Design the white lens behind the nose grille of a toy quadcopter; lamps on a board at y −65 shine forward through it. x = 0 is the centre plane, y points rearward, z up from the floor.

The nose wall is 1.2 mm thick and round about a vertical axis at y −37.5, with outer radius 39 at z 39 and 37.7 at z 50.6. Its slots are 1.15 wide with round ends, cut along y:
- upright at x ±3.45, ±5.7 and ±7.95, z 43.4 to 49.3, and at ±10.2 from z 45.2
- centre lines (−10.5, 41.5) to (10.5, 41.5), then on each side to (±13.9, 48) and (±20.5, 48)
- centre lines (±15.1, 45.3) to (±20.5, 45.7)

A second lens, 3.4 wide and 2.35 deep from the outer face, comes down the centre to z 43.2. Keep within x ±22 and z 39.3 to 50.5. Make 100,000 a year, for outdoor use.

Eleven separate light bars would be hopeless to place by hand, so one piece carries them all: a curved plate behind the wall, with bars that stand forward into the slots. It is white PC, moulded along y, the same way as the slots are cut. The parting runs through the curved plate.

The bars are 0.95 mm wide at the grille's outer ends, 0.1 mm clear on each side, and end 0.1 mm behind the nose's outer face, so that a slightly proud moulding doesn't show. With 0.05 mm a side, the long swept bar would measure 42.05 mm from end to end in a slot of 42.15 mm, which leaves 0.1 mm, while two mouldings held to ±0.1 mm each can differ by 0.2 mm. With 0.1 mm a side it measures 41.95 mm and leaves those 0.2 mm.

Sides that run straight along y would drag in the mould, so the bars taper by 1° a side toward their tips. The taper starts from one plane for all of them, and at the middle the curved plate stands about 7 mm further forward than at the outer ends. There the bars are about 0.7 mm wide at the plate and 0.23 mm clear on each side; the plate closes these gaps from behind. The plate is 1.1 mm thick and follows the inside of the wall with 0.05 mm for the bond. It reaches past the outermost slots to x ±21.3.

A notch 4.6 mm wide, open at the top and ending at z 42.7, lets the centre lens come down. The strip of plate under the notch keeps the left and right halves in one piece.

The part in CadQuery (millimetres):

```python
"""Grille lens."""

import math
import cadquery as cq

WALL = 1.2
SEAM = 0.05  # bond line
NOSE_R, NOSE_CENTRE_Y, NOSE_SEAM_Z = 39, -37.5, 39
BROW = [(37.7, 50.6), (34.5, 53), (29, 55.2)]  # radius and height of the nose's upper edge
GRILLE_SLOT_W, GRILLE_PITCH, GRILLE_FIRST_X, GRILLE_TOP_Z = 1.15, 2.25, 3.45, 49.3  # leaves webs 1.1 wide between the upright slots
GRILLE_SLOT_FEET = [43.4, 43.4, 43.4, 45.2]
GRILLE_SWEEP = [(10.5, 41.5), (13.9, 48), (20.5, 48)]
GRILLE_BAR = [(15.1, 45.3), (20.5, 45.7)]
GRILLE_PLATE = [(2.3, 42.7), (2.3, 50), (14, 50), (21.3, 48.9), (21.3, 44.2), (13.5, 39.6)]
LENS_T, LENS_GAP = 1.1, 0.1  # the gap is behind the nose's face, and on each side of a bar
BAR_DRAFT, BAR_ROOT = 1, 30  # the taper starts this far ahead of the nose's axis, just inside the plate at the outermost ends


def both_sides(half):
    return half + [(-x, y) for x, y in reversed(half)]


def canopy_nose(inset):
    """All around the round nose, whose profile is a line (radius, z) and the arc of a brow."""
    lean, low, far = (NOSE_R - BROW[0][0]) / (BROW[0][1] - NOSE_SEAM_Z), 28, 60
    brow = [(r - inset * share, z - inset * drop) for (r, z), share, drop in zip(BROW, (0.95, 0.5, 0.3), (0.55, 0.87, 0.95))]
    return (
        cq.Workplane("XZ")
        .workplane(offset=-NOSE_CENTRE_Y)
        .moveTo(brow[2][0], far)
        .lineTo(far, far)
        .lineTo(far, low)
        .lineTo(NOSE_R - inset + (NOSE_SEAM_Z - low) * lean, low)
        .lineTo(*brow[0])
        .threePointArc(brow[1], brow[2])
        .close()
        .revolve(360, (0, 0, 0), (0, 1, 0))
    )


def grille_bars(shrink):
    """Bars for the nose's light slots, drawn out forward along y and tapered toward their tips."""
    width = GRILLE_SLOT_W - 2 * shrink
    bars = (
        cq.Workplane("XZ")
        .workplane(offset=-NOSE_CENTRE_Y + BAR_ROOT)
        .polyline(both_sides(GRILLE_SWEEP[::-1]))
        .offset2D(width / 2, "arc")
    )
    (x0, z0), (x1, z1) = GRILLE_BAR
    bar_length = math.hypot(x1 - x0, z1 - z0) + width
    bar_angle = math.degrees(math.atan2(z1 - z0, x1 - x0))
    for side in (1, -1):
        bars = bars.pushPoints([(side * (x0 + x1) / 2, (z0 + z1) / 2)]).slot2D(bar_length, width, side * bar_angle)
        for k, foot in enumerate(GRILLE_SLOT_FEET):
            x = side * (GRILLE_FIRST_X + k * GRILLE_PITCH)
            length = GRILLE_TOP_Z - foot - 2 * shrink
            bars = bars.pushPoints([(x, (foot + GRILLE_TOP_Z) / 2)]).slot2D(length, width, 90)
    return bars.extrude(NOSE_R - BAR_ROOT, taper=BAR_DRAFT)


def make_grille_lens():
    plate = (
        cq.Workplane("XZ")
        .workplane(offset=-NOSE_CENTRE_Y + NOSE_R + 2)
        .polyline(both_sides(GRILLE_PLATE))
        .close()
        .extrude(-15)
        .cut(canopy_nose(WALL + SEAM))
    )
    return (
        grille_bars(LENS_GAP)
        .cut(canopy_nose(LENS_GAP))
        .union(plate)
        .intersect(canopy_nose(WALL + SEAM + LENS_T))
    )


result = make_grille_lens()
```
